Each gripper carries two identification labels, one above the other, on a flat anodised aluminium face 36 mm wide whose long edges are rounded to 1 mm. Measured from the front end of that face, they have the first 28 mm to themselves; a warning label comes after that. The owner prints them with type, pressure and serial number, and they must stay on and readable through handling, coolant splash and wiping, from -20 to 80 °C. That makes 1,600 a year.

Engraving would cut through the anodising and can't be changed by the owner, so I use self-adhesive polyester film, which stands coolant and wiping better than paper. It is 0.1 mm thick, so there is little edge to catch.

The rounded edges leave 34 mm of flat width. A label that took all of it would leave no room for error in placing it: half a millimetre to one side can put an edge over the rounding, where it doesn't stick down and wiping lifts it. So the label is 32 mm wide, which leaves 1 mm on each side. At 10.5 mm high, two fit in the 28 mm with room for a gap between them. The corners are rounded to 1.5 mm, because a sharp corner is where a label starts to peel. A steel-rule die cuts the outline in one stroke. The film is left blank for the owner's print.

The part in CadQuery (millimetres):

```python
"""Type label."""

import cadquery as cq

LABEL_T = 0.1
TYPE_LABEL_W = 32  # 1 clear of the rounded edge on each side
TYPE_LABEL_H = 10.5
TYPE_LABEL_R = 1.5
width = TYPE_LABEL_W
height = TYPE_LABEL_H
radius = TYPE_LABEL_R

film = (
    cq.Workplane("XY")
    .rect(width, height)
    .extrude(LABEL_T)
    .edges("|Z")
    .fillet(radius)
)

result = film
```
